- Closes the oil-filled box of an underwater valve driver, and carries its circuit board and sockets. The oil is 0.5 bar above the sea.
- Datum: the middle of the box's opening, 44 x 108 mm, with y up in use.
- Box: its rim is 58 x 130 mm, centred at y = -4, with a gasket and M3 threads at x = ±25.5, y = -45, 0 and 45.
- Board: 42 x 104 mm, hung 25 mm below on M3 pillars at (±16.5, ±47). Its three plugs are at y = 38, 0 and -38.
- Sockets: three M12 x 1 with 10 mm studs. The sleeves are 26, 24 and 26 mm across.
- An M6 oil hose fitting with an 11 mm head, an M6 bleed and an M3 earth screw.
- Sea water outside. 20 a year.

All leads and the oil enter the box through this lid, so it can be wired on the bench and closed last. It is milled from 6061 and hard anodised, except at the earth screw's seat, which stays bare.

The oil pushes with only 0.05 × 44 × 108 = 240 N, which six M3 screws hold easily. The fittings set the thickness. At 12 mm the lid takes the sockets' 10 mm studs, and the board's M3 holes can end blind, so they open no way to the sea.

The sockets stand in a row at y = 34, -4 and -42, each 4 mm below its plug on the board. That frees the top for the bleed at y = 50.5, whose hole ends 0.5 mm below the roof of the box, so hardly any air stays behind. The hose fitting sits at y = 15, between two sleeves. The earth screw has its own thread on the inside, beside the row.

The model, in CadQuery:

```python
"""Driver lid."""

import cadquery as cq

COARSE = {2: 0.4, 3: 0.5, 4: 0.7, 5: 0.8, 6: 1, 8: 1.25, 12: 1.75}
CLEAR = {2: 2.4, 3: 3.4, 4: 4.5, 5: 5.5, 6: 6.6, 8: 9}
PORT = 12
BANJO_PORT = 6


def grid(xs, ys):
    return [(x, y) for x in xs for y in ys]


def pm(v, about=0):
    return about - v, about + v


BOX = (58, 130, 50)
BOX_LID = 12
BOX_SOLE = 4                                     # the box's rim, and so the lid, is centred this much lower than the opening
BOX_SCREWS = grid(pm(25.5), (-45, 0, 45))
BOX_EARTH = (12, -19)
BOX_FEED = (0, 15)
BOX_BLEED = (0, 50.5)
VALVE_BOARD_HOLES = grid(pm(16.5), pm(47))
BOX_PORTS = {"pod": 34, "valves": -4, "pump": -42}


def tapped(d, depth, pitch=None, pilot=None):
    """A blind thread, up from the origin, with the core hole three pitches deeper or down to pilot."""
    pitch = pitch or COARSE[d]
    core, pilot = round(d - pitch + 0.001, 1), pilot or depth + 3 * pitch
    return (
        cq.Workplane("XZ")
        .polyline([(0, 0), (d / 2, 0), (d / 2, depth), (core / 2, depth), (core / 2, pilot), (0, pilot + 0.3 * core)])
        .close()
        .revolve(360, (0, 0), (0, 1))
        .val()
    )


lid = (
    cq.Workplane("XY")
    .box(*BOX[:2], BOX_LID, centered=(True, True, False))
    .edges("|Z")
    .fillet(3)
    .translate((0, -BOX_SOLE, 0))
)
for points, d in ((BOX_SCREWS, CLEAR[3]), (grid((0,), BOX_PORTS.values()), PORT), ([BOX_FEED, BOX_BLEED], BANJO_PORT)):
    lid = lid.faces(">Z").workplane(origin=(0, 0, 0)).pushPoints(points).hole(d)

thread = tapped(3, 7)
lid = lid.cut(
    cq.Workplane("XY")
    .pushPoints([*VALVE_BOARD_HOLES, BOX_EARTH])
    .eachpoint(lambda loc: thread.moved(loc))
)

result = lid
```
